- An exchangeable end piece for a robot arm, which presses up under a ceiling panel.
- Datum: the mouth of its socket; z toward the tip, working face toward +y, mm.
- Arm: spigot 17.7 across and 25 long. It has a blind M4 thread in its −y side, at z 13, for a button screw with a head 7.6 across and 2.2 high.
- A rubber strip, 20 wide and 2 thick, covers the last 24 of the flat working face and wraps 135° round the nose. The rubber ends at z 144.
- Load: 10 N on the working face at z 126.
- Must come off with one hand key, and stay light, since its weight hangs at the end of the arm.
- Two a year.

Weight matters more than strength here. At the cross screw, 10 N at 113 mm is 1.1 N m, which gives under 1 MPa in the 29 mm root, so the paddle can be hollow. Sintered PA12 makes a closed hollow shape in one piece. The wall is 3.5 mm in the bar and 2.5 under the rubber, and loose powder leaves through a 12 mm hole at the bottom of the socket.

The socket is 18 mm across and 25 deep, and the spigot stops on the rib round that hole. The screw's head sits 12.3 mm from the axis, flush with the 14.5 mm half-width, and leaves 3.3 mm of nylon under it.

From the rounded root the body blends into a 26 mm square bar by z 60. Where the rubber lies, the faces step in by 1 mm, so the 2 mm strip is located and still stands 1 mm proud. A nose of 12 mm radius lets the paddle press at a slant without digging in.

The model, in CadQuery:

```python
"""Plain paddle."""

import cadquery as cq

TOOL_LENGTH = 144
CLEAR = {2: 2.4, 2.5: 2.9, 3: 3.4, 4: 4.5}  # clearance holes
TOOL_D = 18
TOOL_DEPTH = 25
TOOL_SCREW_AT = 13
TOOL_SEAT = 12.3
PLAIN_ROOT, PLAIN_W, PLAIN_BLEND, PADDLE_WALL = 29, 26, 60, 3.5
GRIP_T = 2
GRIP_FLAT = 24


def bore(d, depth, at):
    return cq.Workplane("XZ", origin=at).circle(d / 2).extrude(depth)


def rounded(size, radius):
    return cq.Sketch().rect(*size).vertices().fillet(radius)


def tool_socket(wide, hollow):
    """The spigot stops on a rib; beyond it the paddle is hollow."""
    r, rib = wide / 2 - PADDLE_WALL, TOOL_D / 2 - 3
    return (
        cq.Workplane("XZ")
        .polyline([(0, 0), (TOOL_D / 2 + 0.8, 0), (TOOL_D / 2, 0.8), (TOOL_D / 2, TOOL_DEPTH), (rib, TOOL_DEPTH), (rib, TOOL_DEPTH + 2), (r, TOOL_DEPTH + 2 + r - rib),
                   (r, hollow - r + 2), (2, hollow), (0, hollow)])
        .close()
        .revolve(360, (0, 0, 0), (0, 1, 0))
    )


NOSE_R = PLAIN_W / 2 - 1
NOSE_AT = TOOL_LENGTH - NOSE_R - GRIP_T

root, bar = rounded((PLAIN_ROOT, PLAIN_ROOT), 13), rounded((PLAIN_W, PLAIN_W), 3)

shank = cq.Workplane("XY").placeSketch(root).extrude(TOOL_DEPTH)
blend = (
    cq.Workplane("XY", origin=(0, 0, TOOL_DEPTH))
    .placeSketch(root, bar.moved(cq.Location(cq.Vector(0, 0, PLAIN_BLEND - TOOL_DEPTH))))
    .loft()
)
body = (
    cq.Workplane("XY", origin=(0, 0, PLAIN_BLEND))
    .placeSketch(bar)
    .extrude(NOSE_AT - GRIP_FLAT - PLAIN_BLEND)
)
grip = (
    cq.Workplane("XY", origin=(0, 0, NOSE_AT - GRIP_FLAT))
    .placeSketch(rounded((PLAIN_W, 2 * NOSE_R), 0.5))
    .extrude(GRIP_FLAT)
)
nose = (
    cq.Workplane("YZ", origin=(0, 0, NOSE_AT))
    .circle(NOSE_R)
    .extrude((PLAIN_W - 1) / 2, both=True)
)

result = (
    shank.union(blend)
    .union(body)
    .union(grip)
    .union(nose)
    .cut(tool_socket(PLAIN_W, NOSE_AT - 10))
    .cut(bore(CLEAR[4], TOOL_D, (0, 0, TOOL_SCREW_AT)))
    .cut(bore(8.2, TOOL_D, (0, -TOOL_SEAT, TOOL_SCREW_AT)))
)
```
